Each of the four doors of a generator canopy hangs on two hinges, and behind the fixed half of every hinge something must take its two M6 screws, which stand 80 mm apart, one above the other: eight places a set, 2,400 a year. The screws pass through the hinge and two steel sheets of 1.5 mm each, and reach 6 mm beyond the inner sheet, where nobody can hold a nut when the door is hung; from the line of the screws, the flat of that sheet extends at least 16 mm toward the door and 18.5 mm the other way. A door weighs about 200 N, with its centre 467 mm from the pins and its hinges 864 mm apart, so when it stands open at a right angle the upper hinge is pulled outward with 200 x 467 / 864 = 108 N.

The screws need threads that stay put without a spanner behind them. One steel plate with both threads can't turn, and once it is spot-welded to the inner sheet it is there whenever a door is hung or changed.

It is 6 mm thick, exactly what the screws reach, so each has six full turns of M6. A thread cut in a 1.5 mm sheet would have one and a half.

The plate measures 100 x 20 mm, with the holes 80 mm apart. Each hole has 10 mm from its centre to the nearest edges, and the width stays within the flat of the sheet on both sides. The door's pull levers the hinge about its far edge, 42 mm from the pin and 15 mm from the screws, so each screw sees 54 x 42 / 15 = 151 N, and the plate spreads it over the thin sheet behind the hinge.

S235 is easy to spot-weld and to tap. The blanks are laser-cut and then tapped; with no bends, that is all the shaping they need.

The model, in CadQuery:

```python
"""Leaf nut plate, drawn lying down: its length runs along x here, and stands upright in the canopy.
The face at y = 0 lies against the inner sheet."""

import cadquery as cq

SIDES = (-1, 1)
HEAVY_T = 6
NUT_PLATE_W = 20
SCREWS = {"Hinge screw": ("ISO7380", 6, 16)}
LEAF_SCREW_DZ = 40

half = LEAF_SCREW_DZ

result = (
    cq.Workplane("XZ")
    .rect(2 * half + NUT_PLATE_W, NUT_PLATE_W)
    .extrude(-HEAVY_T)
    .edges("|Y")
    .fillet(3)
    .cut(
        cq.Workplane("XZ")
        .pushPoints([(i * half, 0) for i in SIDES])
        .circle(SCREWS["Hinge screw"][1] / 2)
        .extrude(-HEAVY_T)
    )
)
```
